Ten times a year, a 5 kg tracked greenhouse robot needs a backbone between its two side plates. Coordinates in mm start at mid-width on its top face: x across, y rearward, z up. On each side, M8 bolts at (y −119, z −15) and (y 57, z −36) carry the plates; gearboxes leave 140 between them. M3 screws from above hold a camera arm at x −36 and 0, y −119 and −101, and a probe drive, which pushes up with 30 N, at (37, −122), (37, −88), (55.5, −90). From below, M3 screws hold a 0.4 kg battery at x ±33, y −29.5 and 58.5, and a ranger at (±29, −128.5). On the +x side a slide's carriage (M3 at y −69 ± 7.5, z −22 ± 5) is fastened. Its 9 mm rail rises past the top at x 54 to 60.5, and a 2 mm thick rod swings through at x 44, y −103 to −64.

Everything hangs on one top face and two sides, so I fold a channel, open below, from 2 mm 5052-H32, laser-cut and bent to a 2 mm radius. It is 132 wide, which leaves 4 mm to each gearbox. The sides are 48 deep, so the lower bolts, 36 down, keep 12 mm to the edge.

A 2 mm sheet holds only four turns of an M3 thread. The thirteen M3 points on the deck are therefore 4.2 holes for self-clinching nuts. The front edge bulges forward by 8 mm; without that the ranger's two holes, half a millimetre behind the straight edge, would break out.

A notch 24 wide through the +x bend lets the rail rise, and a 5.5 × 48 slot passes the rod. Centred on the rod, the slot would have its edge only 4.15 from the middle of the probe drive's nut at (37, −88); an M3 clinch nut needs 4.8, or the sheet bulges into the slot and the nut loses grip. So the slot sits 0.7 toward +x of the rod's middle, which gives the nut 4.85 and leaves the rod 1 mm on the nut's side. It must stay 5.5 wide: on assembly the rod's lower end, 4 thick with its bush, is let down through it, held 0.7 toward +x as well. Tie slots, a lead hole and further slots and windows are cut in the same laser run.

The part in CadQuery (millimetres):

```python
"""Hull. A channel, open below; z = 0 is the deck."""

import cadquery as cq

SIDES = (-1, 1)
SHEET = 2  # every plate and bracket
BEND_R = 2
CLEAR = {2.5: 2.9, 3: 3.4, 4: 4.5, 5: 5.3, 8: 8.4}  # clearance holes by thread
CLINCH_HOLE = 4.2  # self-clinching nut M3
DECK_Z, HULL_X, HULL_BOTTOM = 128, 66, 80  # the deck is level
HULL_FRONT, HULL_BULGE = -129, 8
HULL_REAR = 80
BOLTS = [(-119, 113), (57, 92)]  # M8, between hull and side plates
DECK_SLOT_X, DECK_SLOT_L, DECK_SLOT_W = 19.5, 23, 5
DECK_SLOT_YS = [-118 + k * 12 for k in range(4)]
DECK_HOLE, DECK_HOLE_D = (-54, -105), 8
DECK_WINDOW = (49, 16, 16, 52)  # x, y, width, length
HULL_WINDOW = (-4, 104, 76, 22)  # in each flange: y, z, length, height
WRAP_TIE, WRAP_D = (10, -62), 9  # the spiral wrap is tied to the deck behind the swing axis
BATTERY_Y = 14.5
CRADLE_SCREWS = [(x, BATTERY_Y + y) for x in (-33, 33) for y in (-44, 44)]
END_PLAY = 0.1
BUSH_FLANGE_T = 1
PIVOT_GAP = BUSH_FLANGE_T + END_PLAY
STUD_COLLAR = 6
SPACED_GAP = STUD_COLLAR + PIVOT_GAP
ARM_X, ARM_Y = -28, -110  # the swing axis stands upright
STAND_SCREWS = [(x, y) for x in (-8, 28) for y in (-9, 9)]
TIE_STRAP = (2.5, 1)
RAIL_Y = -69
CARRIAGE_Z = 106
RAIL_X = HULL_X - SHEET - 10  # the rail's underside
CARRIAGE_HOLES = [(along, across) for along in (-5, 5) for across in (-7.5, 7.5)]
PROBE_ROD_X = RAIL_X - SHEET - SPACED_GAP  # the rod's face toward the crank
PROBE_BASE_SCREWS = [(37, -122), (37, -88), (55.5, -90)]
ROD_SLOT = (PROBE_ROD_X - SHEET / 2 + 0.7, -82, 5.5, 48)  # x, y, width, length; off the rod's middle, to keep 4.8 from a clinch nut
DECK_SCREWS = [(ARM_X + x, ARM_Y + y) for x, y in STAND_SCREWS] + PROBE_BASE_SCREWS
RANGER_FRONT = -140
RANGER_EAR_X = 29
RANGER_EAR_Y = 11.5
RANGER_EARS = [(side * RANGER_EAR_X, RANGER_FRONT + RANGER_EAR_Y) for side in SIDES]

inner, deep, flat = HULL_X - SHEET, HULL_BOTTOM - DECK_Z, HULL_X - SHEET - BEND_R
outer_r = BEND_R + SHEET

# the folded sheet
hull = (
    cq.Workplane("XZ", origin=(0, HULL_REAR, 0))
    .moveTo(-HULL_X, deep)
    .lineTo(-HULL_X, -outer_r)
    .tangentArcPoint((outer_r, outer_r))
    .lineTo(flat, 0)
    .tangentArcPoint((outer_r, -outer_r))
    .lineTo(HULL_X, deep)
    .lineTo(inner, deep)
    .lineTo(inner, -outer_r)
    .tangentArcPoint((-BEND_R, BEND_R))
    .lineTo(-flat, -SHEET)
    .tangentArcPoint((-BEND_R, -BEND_R))
    .lineTo(-inner, deep)
    .close()
    .extrude(HULL_REAR - HULL_FRONT)
)
hull = hull.edges("|X").edges("<Z").fillet(8)

# the deck's bulging front
bulge = (
    cq.Workplane("XY")
    .moveTo(-flat + 4, HULL_FRONT)
    .threePointArc((0, HULL_FRONT - HULL_BULGE), (flat - 4, HULL_FRONT))
    .close()
    .extrude(-SHEET)
)
hull = hull.union(bulge)

# openings in the deck
deck_slots = (
    cq.Workplane("XY")
    .pushPoints([(DECK_SLOT_X, y) for y in DECK_SLOT_YS])
    .slot2D(DECK_SLOT_L, DECK_SLOT_W)
    .extrude(-SHEET)
)
rod_slot = (
    cq.Workplane("XY")
    .center(*ROD_SLOT[:2])
    .slot2D(ROD_SLOT[3], ROD_SLOT[2], 90)
    .extrude(-SHEET)
)
deck_windows = (
    cq.Workplane("XY")
    .pushPoints([(side * DECK_WINDOW[0], DECK_WINDOW[1]) for side in SIDES])
    .rect(*DECK_WINDOW[2:])
    .extrude(-SHEET)
    .edges("|Z")
    .fillet(5)
)
tie_slots = (
    cq.Workplane("XY")
    .center(*WRAP_TIE)
    .rarray(1, WRAP_D + 2, 1, 2)
    .slot2D(TIE_STRAP[0] + 2.5, 2)
    .extrude(-SHEET)
)
deck_hole = cq.Workplane("XY").center(*DECK_HOLE).circle(DECK_HOLE_D / 2).extrude(-SHEET)
clinch_holes = (
    cq.Workplane("XY")
    .pushPoints(DECK_SCREWS + CRADLE_SCREWS + RANGER_EARS)
    .circle(CLINCH_HOLE / 2)
    .extrude(-SHEET)
)
hull = (
    hull.cut(deck_slots)
    .cut(rod_slot)
    .cut(deck_windows)
    .cut(tie_slots)
    .cut(deck_hole)
    .cut(clinch_holes)
)

# the probe's rail rises through the bend
rail_notch = cq.Workplane("XY", origin=(RAIL_X - 2, RAIL_Y, -6)).box(
    HULL_X - RAIL_X + 2, 24, 6, centered=(False, True, False)
)
hull = hull.cut(rail_notch)

# openings in the flanges
bolt_holes = (
    cq.Workplane("YZ")
    .pushPoints([(y, z - DECK_Z) for y, z in BOLTS])
    .circle(CLEAR[8] / 2)
    .extrude(HULL_X, both=True)
)
flange_windows = (
    cq.Workplane("YZ")
    .center(HULL_WINDOW[0], HULL_WINDOW[1] - DECK_Z)
    .slot2D(*HULL_WINDOW[2:])
    .extrude(HULL_X, both=True)
)
carriage_holes = (
    cq.Workplane("YZ")
    .pushPoints([(RAIL_Y + across, CARRIAGE_Z + along - DECK_Z) for along, across in CARRIAGE_HOLES])
    .circle(CLEAR[3] / 2)
    .extrude(HULL_X)
)
hull = hull.cut(bolt_holes).cut(flange_windows).cut(carriage_holes)

result = hull
```
